A motor's power socket, a plastic moulding, needs an earth contact joined straight to the metal frame. Zero is the socket's centre on the frame's flat, z outward.

- The plug has a receptacle for a 2.8 x 0.8 mm blade, centred at x 2.2, y -2.6, wide in x. Earth must connect before the phase contacts, whose tips stand at z 9.6, and part after them.
- Around the contact the socket's plastic reaches from the frame up to z 6.2, and has to hold it against the plug's pull.
- A sealing gasket takes up the space above y -1.3.
- The frame offers bare metal with an M3 thread at x 8.3, y -10.5. A 6.2 mm lock washer goes under the screw's head.
- Phase current peaks at 9.1 A; a fault to the frame must pass here.
- Humid air. We need 100,000 a year.

The safest earth path has no joint between plug and frame, so blade, strap and eye are one piece. The receptacle asks for 0.8 mm, which suits brass strip: pierced, blanked, bent once and tinned against corrosion.

The blade's tip is at z 10.4, 0.8 mm beyond the phase contacts, so it makes first and breaks last. Its corners taper by 0.3 mm to find the receptacle. Barbs widen it to 4 mm from z 4.4 to 5.6, inside the plastic, which locks it against pull.

The strap keeps the blade's 2.8 mm width. That is 2.24 mm² of brass, or 4 A/mm² at 9.1 A. It bends with an inside radius of 0.8 mm, equal to its thickness, runs flat on the frame clear of the gasket, and turns to the screw.

The eye is 6.4 mm across, just over the washer, with a 3.2 mm hole.

CAD program (CadQuery, mm):

```python
"""Earth pin. Blade, strap and eye in one: moulded into the socket, and screwed to the frame by a screw that does nothing else."""

import cadquery as cq

EDGE = 0.3  # broken edges and lead-ins
SOCKET_FLOOR = (3.8, 6.2)
EARTH_AT, EARTH_W, EARTH_T, EARTH_TIP = (2.2, -2.6), 2.8, 0.8, 10.4  # a 2.8 x 0.8 blade that makes first and breaks last
EARTH_BARB = (4, 1.2)  # moulded into the socket's floor
EARTH_EYE_AT, EARTH_EYE_D, EARTH_EYE_HOLE = (8.3, -10.5), 6.4, 3.2  # on bare metal, where the frame's wall is thick


def middle(span):
    return (span[0] + span[1]) / 2


EARTH_HEEL = (EARTH_AT[1] - 1.5 * EARTH_T, 2 * EARTH_T)  # y and z of the bend's axis


def earth_foot():
    """The strap from the bend to the eye."""
    (x, y), half = (EARTH_AT[0], EARTH_EYE_AT[1]), EARTH_W / 2
    turn = (x + EARTH_W, y + EARTH_W)  # centre of the strap's corner
    strap = (
        cq.Workplane("XY")
        .moveTo(x - half, EARTH_HEEL[0])
        .lineTo(x - half, turn[1])
        .tangentArcPoint((turn[0], y - half), relative=False)
        .lineTo(EARTH_EYE_AT[0], y - half)
        .lineTo(EARTH_EYE_AT[0], y + half)
        .lineTo(turn[0], y + half)
        .tangentArcPoint((x + half, turn[1]), relative=False)
        .lineTo(x + half, EARTH_HEEL[0])
        .close()
        .extrude(EARTH_T)
    )
    eye = cq.Workplane("XY").moveTo(*EARTH_EYE_AT).circle(EARTH_EYE_D / 2).extrude(EARTH_T)
    return strap.union(eye)


def earth_blade():
    """x and z round the blade, from the bend over barbs and tip back to the bend."""
    edge, barb = EARTH_W / 2, EARTH_BARB[0] / 2
    low, high = [middle(SOCKET_FLOOR) + side * EARTH_BARB[1] / 2 for side in (-1, 1)]
    half = [(edge, EARTH_HEEL[1]), (edge, low), (barb, low), (barb, high), (edge, high), (edge, EARTH_TIP - 2 * EDGE), (edge - EDGE, EARTH_TIP)]
    return [(EARTH_AT[0] + x, z) for x, z in half] + [(EARTH_AT[0] - x, z) for x, z in half[::-1]]


bend = (
    cq.Workplane("XZ", origin=(0, EARTH_HEEL[0], 0))
    .moveTo(EARTH_AT[0], EARTH_T / 2)
    .rect(EARTH_W, EARTH_T)
    .revolve(90, (0, EARTH_HEEL[1], 0), (1, EARTH_HEEL[1], 0))
)
blade = (
    cq.Workplane("XZ", origin=(0, EARTH_AT[1], 0))
    .polyline(earth_blade())
    .close()
    .extrude(EARTH_T / 2, both=True)
)
hole = cq.Workplane("XY").moveTo(*EARTH_EYE_AT).circle(EARTH_EYE_HOLE / 2).extrude(EARTH_T)

result = earth_foot().union(bend).union(blade).cut(hole)
```
